Where the guide links of a claw pivot on its base, the upper link has to run higher than the plate. This part fills that height and guides the pivot.

Measured from the top face of the base plate:
- the plate is 2.5 mm thick, with a 5.6 mm reamed hole that has a small lead-in;
- the seat for a 7 mm nylon washer must be 2.6 mm up;
- a greased steel shoulder of 3.96 mm passes through everything, and must turn freely.

A second pivot of the same kind stands 10.6 mm away. The links, one above and one below, pull sideways with 129 N in all. Any tilt or slack here shows five times larger at the jaws. The part must stay in the plate by itself during assembly. Make 40,000 a year.

Slack is the main worry, so the pivot is guided over the full height of plate and spacer, not only in the thin sheet. A flanged bush does both jobs: its spigot goes 2.5 mm into the plate and its flange stands 2.6 mm above.

It is turned from 6061-T6 bar. Spigot, flange seat and reamed 4 mm bore are cut in one chucking, so they run true to each other. The shoulder then has 0.04 mm of play over the 4.5 mm between the bore's chamfers, before pressing closes the bore by about 0.02 mm along the spigot. The mean bearing pressure is 129 / (3.96 × 4.5) = 7 MPa, light for a greased pivot that only swings.

The spigot is 5.63 mm, a 0.03 mm press fit, so the bush stays put without glue or screw. The flange is 7 mm, as wide as the washer on it, and leaves 3.6 mm to the next bush. Chamfers of 0.3 mm ease pressing and lead the screw in.

CAD program (CadQuery, mm):

```python
"""Spacer. A flanged bush that carries a guide pivot over its whole height; the flange bears on z = 0."""

import cadquery as cq

PLATE = 2.5
PIVOT_HOLE = 4  # reamed and left bare; it runs greased on a screw's ground shoulder
EDGE = 0.3  # lead-in chamfers
SPACER_HOLE = 5.6
SPACER_D, SPACER_LENGTH = 7, 2.6  # the flange; its top is the washer's seat
SPIGOT_D = SPACER_HOLE + 0.03  # pressed into the base

spacer = (
    cq.Workplane("XY")
    .circle(SPACER_D / 2)
    .extrude(SPACER_LENGTH)
    .faces("<Z")
    .workplane()
    .circle(SPIGOT_D / 2)
    .extrude(PLATE)
    .faces("<Z")
    .workplane()
    .hole(PIVOT_HOLE)
    .faces("<Z or >Z")
    .edges()
    .chamfer(EDGE)
)

result = spacer
```
